This is the top cover of a small indoor toy quadcopter. Dimensions in mm from the table (z = 0) and the craft's centre, front +y.

- Sits on a circuit board whose top is at z = 10.9 when pressed down; foam under the board pushes both up against the bars named below.
- Caps four 4 mm motors at (±11, ±11), tops at z = 15.7, which need cooling air. Their 0.7 shafts pass through; propeller hubs start at z = 17.1.
- Held by a springy bar outboard of each motor: inner face 3.55 from the motor axis, underside z = 12.0, sloping 15°, opening 2.7 wide.
- Clears a charge socket, 3.2 × 3.4 × 1.8 high, at (1.3, 8), open to the front, and a switch, 2.7 × 6.7 × 1.4 high, at (−5.75, 0), knob to −x, with solder tabs 7.8 long overall and 0.15 high.
- Clears 0.4 leads soldered on the board up to 5 inward of each motor axis.
- Clears the motors' driver chips on the arms, and on three arms a 1.05 peg, 5.75 inward of the motor axis and 0.85 aside, that stands 0.35 above the board.
- Clears a 0.4 antenna wire laid round its inside at z = 12.15.
- A hand presses 30 N on the centre; pulling a propeller lifts its motor with up to 25 N.
- 100,000 a year; one-way tools, main walls at least 1 mm.

Two forces shape this cover: a hand pressing the middle and motors being pulled upward. It is injection-moulded PC, tough enough for both and for snap hooks.

The crown is 1.35 mm thick, and four facets carry the load down to the rim on the board. A notch for the socket breaks that rim, so a 1 mm collar stiffens it inside. The switch has its own notch.

Each pod funnels the can into a 4.06 mm seat. Its 1.05 mm roof sits 0.05 mm over the motor, or 0.15 mm with the cover up against its bars, and stops it lifting farther. The pod ends at z = 16.8, leaving 0.3 mm under the hub, or 0.2 mm when the cover rides up against its bars. Two round-bottomed windows per pod let air through; their backs lean 3°, so the tool closes them without slides.

Four hooks, 2.4 mm wide, catch the bars by 0.35 mm with 0.1 mm of play. A bevel below each pushes the bar aside. Reliefs 0.8 mm high along the arms clear the soldered leads.

The model, in FreeCAD:

```python
"""Canopy."""

import math
import FreeCAD as App
import Part
from FreeCAD import Vector

SHAFT_SQUARE = 22
ARM = SHAFT_SQUARE / math.sqrt(2)
CORNERS = {"front right": 45, "front left": 135, "rear left": 225, "rear right": 315}
DRAFT, SHUT_OFF = 1, 3  # on walls, and where the mould's steel closes on steel
SLOPE, SHUT_SLOPE = (math.tan(math.radians(angle)) for angle in (DRAFT, SHUT_OFF))
PLAY = 0.15  # over the switch
LEAD_IN = 0.3  # at the mouths of the motor seats
WAIST = 8
NOSE = 9.5
WAIST_FLAT, WAIST_BLEND = 4.4, 6
ARM_END = ARM - 2.2
ARM_HALF = 1.7
WALL = 1.05
POD_R = 3.15
BOARD_Z, BOARD_T = 10.1, 0.8
DECK_Z = BOARD_Z + BOARD_T
MOTOR_L = 12
MOTOR_Z = 3.7
MOTOR_TOP = MOTOR_Z + MOTOR_L
LOOP_IN, LOOP_W = 3.55, 4.9
HOOK_W, HOOK_T, HOOK_CATCH, HOOK_CORNER, HOOK_LEAD = 2.4, 1, 0.35, 0.2, (0.25, 0.4)
CATCH_SLOPE = math.tan(math.radians(15))
SKIRT_ROWS = [
    (DECK_Z, ARM_END, ARM_HALF, (NOSE, WAIST, WAIST, WAIST), WAIST_FLAT, WAIST_BLEND),
    (12.0, ARM_END, 1.52, (8.9, 7.7, 7.7, 7.7), 4.2, WAIST_BLEND),
    (12.7, ARM_END, 1.25, (7.85, 7.25, 7.25, 7.25), 3.85, WAIST_BLEND),
    (13.1, ARM_END, 0.65, (6.8, 6.6, 6.6, 6.6), 3.45, WAIST_BLEND),
]
CROWN_ROW = (14.4, 6.4, 0.2, (4.4, 2.9, 2.2, 2.9), 0.5, 1.5)
CROWN_TOP, CROWN_R = 14.35, 100
ROOM_ROWS = [
    (DECK_Z, ARM - 3.5, 0.6, (8.45, 6.9, 6.9, 6.9), 4.1, WAIST_BLEND),
    (11.8, ARM - 3.5, 0.45, (7.35, 6.6, 6.6, 6.6), 3.85, WAIST_BLEND),
    (12.1, ARM - 3.5, 0.25, (6.45, 6.15, 6.15, 6.15), 3.4, WAIST_BLEND),
    (13.0, 5.4, 0.2, (4, 2.9, 2.3, 2.9), 0.5, 1.5),
]
CAP_R = 3.05
CAP_TOP = 16.8
CAP_EDGE, CAP_HOLE, CAP_BLEND = 0.9, 2, 0.5
CAP_SEAT_D, CAP_SEAT_Z, CAP_THROAT_R, CAP_ROOF_Z = 4.06, 14, 2.08, MOTOR_TOP + 0.05
CAP_WINDOW_W, CAP_WINDOW_Z, CAP_WINDOW_IN = 2.3, 14.2, 1.6
RELIEF, RELIEF_H, RELIEF_LEAN = ((-7.6, 3.7), (-3.4, 2), (0, 1.6)), 0.8, 20  # over an arm's leads, solder joints, driver and peg
NOTCH_PLAY, NOTCH_CORNER = 0.25, 0.8  # beside switch and socket
COLLAR_T, COLLAR_Z = 1, 11.55  # a collar inside stiffens the socket's notch
SWITCH_X = 2.25 - WAIST
SWITCH = (2.7, 6.7, 1.4)
SWITCH_TAB, SWITCH_TAB_PITCH = (0.5, 1.1, 0.15), (2.2, 6.7)  # the case's four solder tabs
SOCKET_AT, SOCKET = (1.3, 8), (3.2, 3.4, 1.8)
X_AXIS, Z_AXIS = Vector(1, 0, 0), Vector(0, 0, 1)


def pod_place(corner):
    """A pod's frame: its origin on the motor's axis, +x outward along the arm."""
    turn = App.Rotation(Z_AXIS, CORNERS[corner])
    return App.Placement(turn.multVec(Vector(ARM, 0, 0)), turn)


POD_PLACES = [pod_place(corner) for corner in CORNERS]


def on_pods(part):
    return [part.transformed(place.toMatrix()) for place in POD_PLACES]


def rounded(points, radii):
    """A closed wire around the points, with each corner rounded to its radius (0 keeps it sharp)."""
    corners = []
    for i, (point, radius) in enumerate(zip(points, radii)):
        if not radius:
            corners.append((point, None, point))
            continue
        back = (points[i - 1] - point).normalize()
        ahead = (points[(i + 1) % len(points)] - point).normalize()
        half = back.getAngle(ahead) / 2
        reach = radius / math.tan(half)
        middle = point + (back + ahead).normalize() * (radius / math.sin(half) - radius)
        corners.append((point + back * reach, middle, point + ahead * reach))
    edges = []
    for i, (start, middle, end) in enumerate(corners):
        if middle is not None:
            edges.append(Part.Arc(start, middle, end).toShape())
        edges.append(Part.LineSegment(end, corners[(i + 1) % len(corners)][0]).toShape())
    return Part.Wire(edges)


def round_rectangle(x_min, x_max, width, z, radius):
    """A rounded rectangle at height z, centred on the x axis."""
    y = width / 2
    points = [Vector(x_min, -y, z), Vector(x_max, -y, z), Vector(x_max, y, z), Vector(x_min, y, z)]
    return rounded(points, [radius] * 4)


def trapezoid(x, z, width, height, lean):
    """An upright trapezoid across the x axis, whose sides lean inward."""
    low = width / 2
    high = low - height * math.tan(math.radians(lean))
    return Part.makePolygon([Vector(x, -low, z), Vector(x, low, z), Vector(x, high, z + height),
                             Vector(x, -high, z + height), Vector(x, -low, z)])


def slab(points, reach):
    """An outline in x and z, extruded both ways along y."""
    corners = [Vector(x, -reach, z) for x, z in points]
    return Part.Face(Part.makePolygon(corners + corners[:1])).extrude(Vector(0, 2 * reach, 0))


def star(z, end, half, waists, flat, blend):
    """The X outline at height z: four tapering arms between four hollow sides."""
    points, radii = [], []
    for angle, side in zip(CORNERS.values(), waists):
        arm, hollow = App.Rotation(Z_AXIS, angle), App.Rotation(Z_AXIS, angle + 45)
        points += [arm.multVec(Vector(end, way * half, z)) for way in (-1, 1)]
        points += [hollow.multVec(Vector(side, way * flat, z)) for way in (-1, 1)]
        radii += [0, 0, blend, blend]
    return rounded(points, radii)


def under_catch(z):
    """All that lies under the sloping catch face, which passes the loop's inner face at that height."""
    return slab([(0, 0), (2 * LOOP_IN, 0), (2 * LOOP_IN, z - LOOP_IN * CATCH_SLOPE), (0, z + LOOP_IN * CATCH_SLOPE)], LOOP_W)


def cap():
    """An upper pod."""
    section = rounded([Vector(0, 0, DECK_Z), Vector(POD_R, 0, DECK_Z), Vector(CAP_R, 0, CAP_TOP), Vector(0, 0, CAP_TOP)],
                      [0, 0, CAP_EDGE, 0])
    return Part.Face(section).revolve(Vector(), Z_AXIS, 360)


def hook():
    tip = LOOP_IN + HOOK_CATCH + HOOK_T * SHUT_SLOPE
    outlines = []
    for up in (0, 2 * HOOK_T):
        inset, z = up * SHUT_SLOPE, DECK_Z + up
        y, corner = HOOK_W / 2 - inset, HOOK_CORNER - inset
        points = [Vector(inset, -y, z), Vector(tip - inset, -y, z), Vector(tip - inset, y, z), Vector(inset, y, z)]
        outlines.append(rounded(points, [0, corner, corner, 0]))
    return Part.makeLoft(outlines, True, True).common(under_catch(DECK_Z + HOOK_T))


def hook_lead():
    """The bevel under a hook, which pushes the loop's bar aside."""
    tip, (back, up) = LOOP_IN + HOOK_CATCH, HOOK_LEAD
    return slab([(tip - back, DECK_Z), (tip + back, DECK_Z), (tip + back, DECK_Z + 2 * up)], HOOK_W)


def cap_room():
    """A funnel that leads the motor's can into its seat under the roof, and a relief along the arm."""
    seat = CAP_SEAT_D / 2
    section = [(0, DECK_Z), (CAP_THROAT_R + LEAD_IN, DECK_Z), (CAP_THROAT_R, DECK_Z + LEAD_IN), (seat, CAP_SEAT_Z),
               (seat, CAP_ROOF_Z), (0, CAP_ROOF_Z), (0, DECK_Z)]
    funnel = Part.Face(Part.makePolygon([Vector(x, 0, z) for x, z in section])).revolve(Vector(), Z_AXIS, 360)
    relief = Part.makeLoft([trapezoid(x, DECK_Z, width, RELIEF_H, RELIEF_LEAN) for x, width in RELIEF], True, True)
    return funnel.fuse(relief)


def cap_openings():
    """The shaft's hole and the two round-bottomed cooling windows, whose backs lean at the shut-off angle."""
    half, top = CAP_WINDOW_W / 2, CAP_TOP + WALL
    left, right = Vector(-half, -POD_R, CAP_WINDOW_Z + half), Vector(half, -POD_R, CAP_WINDOW_Z + half)
    sides = Part.makePolygon([right, Vector(half, -POD_R, top), Vector(-half, -POD_R, top), left])
    bottom = Part.Arc(left, Vector(0, -POD_R, CAP_WINDOW_Z), right).toShape()
    slot = Part.Face(Part.Wire(sides.Edges + [bottom])).extrude(Vector(0, 2 * POD_R, 0))
    width = 2 * (CAP_WINDOW_IN + (CAP_TOP - CAP_WINDOW_Z) * SHUT_SLOPE)
    core = Part.Face(trapezoid(-POD_R, CAP_WINDOW_Z, width, POD_R * 2, SHUT_OFF)).extrude(Vector(2 * POD_R, 0, 0))
    hole = Part.makeCylinder(CAP_HOLE / 2, 2 * WALL, Vector(0, 0, CAP_ROOF_Z))
    return slot.cut(core).fuse(hole)


def arm_meets_pod(edge):
    middle = edge.valueAt((edge.FirstParameter + edge.LastParameter) / 2)
    points = [Vector(p.x, p.y, 0) for p in [middle] + [v.Point for v in edge.Vertexes]]
    on_pod = any(all(CAP_R < (p - place.Base).Length < POD_R + 0.01 for p in points) for place in POD_PLACES)
    inward = points[0].Length < ARM  # leaves out the seams on the pods' outer sides
    return on_pod and inward and DECK_Z + 0.1 < middle.z < CAP_SEAT_Z


def canopy_skin():
    """A rounded skirt, four facets that rise to the star-shaped crown, and the pods, which blend into the arms."""
    skirt = Part.makeLoft([star(*row) for row in SKIRT_ROWS], True, False, False, 8)
    crown = Part.makeLoft([star(*SKIRT_ROWS[-1]), star(*CROWN_ROW)], True, True)
    ball = Part.makeSphere(CROWN_R)
    # the sphere's poles and seam lie away from the crown
    ball.Placement = App.Placement(Vector(0, 0, CROWN_TOP - CROWN_R), App.Rotation(X_AXIS, 90))
    skin = skirt.fuse(crown).removeSplitter().common(ball)
    skin = skin.multiFuse(on_pods(cap())).removeSplitter()
    skin = skin.makeFillet(CAP_BLEND, [e for e in skin.Edges if arm_meets_pod(e)])
    skin = skin.multiFuse(on_pods(hook())).removeSplitter()
    return skin.cut(on_pods(cap_openings()))


def round_socket(margin, z):
    x, y = SOCKET_AT
    half = SOCKET[0] / 2 + margin
    outline = round_rectangle(x - half, x + half, SOCKET[1] + 2 * margin, z, NOTCH_PLAY + margin)
    return outline.translated(Vector(0, y, 0))


def canopy_room():
    room = Part.makeLoft([star(*row) for row in ROOM_ROWS], True, True)
    margin = NOTCH_PLAY + COLLAR_T
    collar = Part.makeLoft([round_socket(margin, COLLAR_Z),
                            round_socket(margin + (CROWN_TOP - COLLAR_Z) * SLOPE, CROWN_TOP)], True, True)
    return room.cut(collar).multiFuse(on_pods(cap_room()))


def canopy_notches():
    """Notches in the rim for the switch, its tabs and the charge socket, and the hooks' bevels."""
    rise = Vector(0, 0, CROWN_TOP - DECK_Z)
    width = SWITCH[1] + 2 * NOTCH_PLAY

    reach = SWITCH[0] / 2 + NOTCH_PLAY
    x, y, top = SWITCH_X - reach, width / 2, DECK_Z + SWITCH[2] + PLAY
    arch = rounded([Vector(x, -y, DECK_Z), Vector(x, y, DECK_Z), Vector(x, y, top), Vector(x, -y, top)],
                   [0, 0, NOTCH_CORNER / 2, NOTCH_CORNER / 2])
    switch = Part.Face(arch).extrude(Vector(2 * reach, 0, 0))

    inner = SWITCH_X - SWITCH[0] / 4
    rim = Part.Face(round_rectangle(inner - 2 * SWITCH[0], inner, width, DECK_Z, NOTCH_CORNER)).extrude(rise)

    length, breadth = (pitch + size + 2 * NOTCH_PLAY for pitch, size in zip(SWITCH_TAB_PITCH, SWITCH_TAB))
    tabs = Part.makeBox(length, breadth, SWITCH_TAB[2] + NOTCH_PLAY, Vector(SWITCH_X - length / 2, -breadth / 2, DECK_Z))

    socket = Part.Face(round_socket(NOTCH_PLAY, DECK_Z)).extrude(rise)
    return switch.multiFuse([rim, tabs, socket] + on_pods(hook_lead()))


def make_canopy():
    return canopy_skin().cut(canopy_room()).cut(canopy_notches()).removeSplitter()


result = make_canopy()
Part.show(result)
```
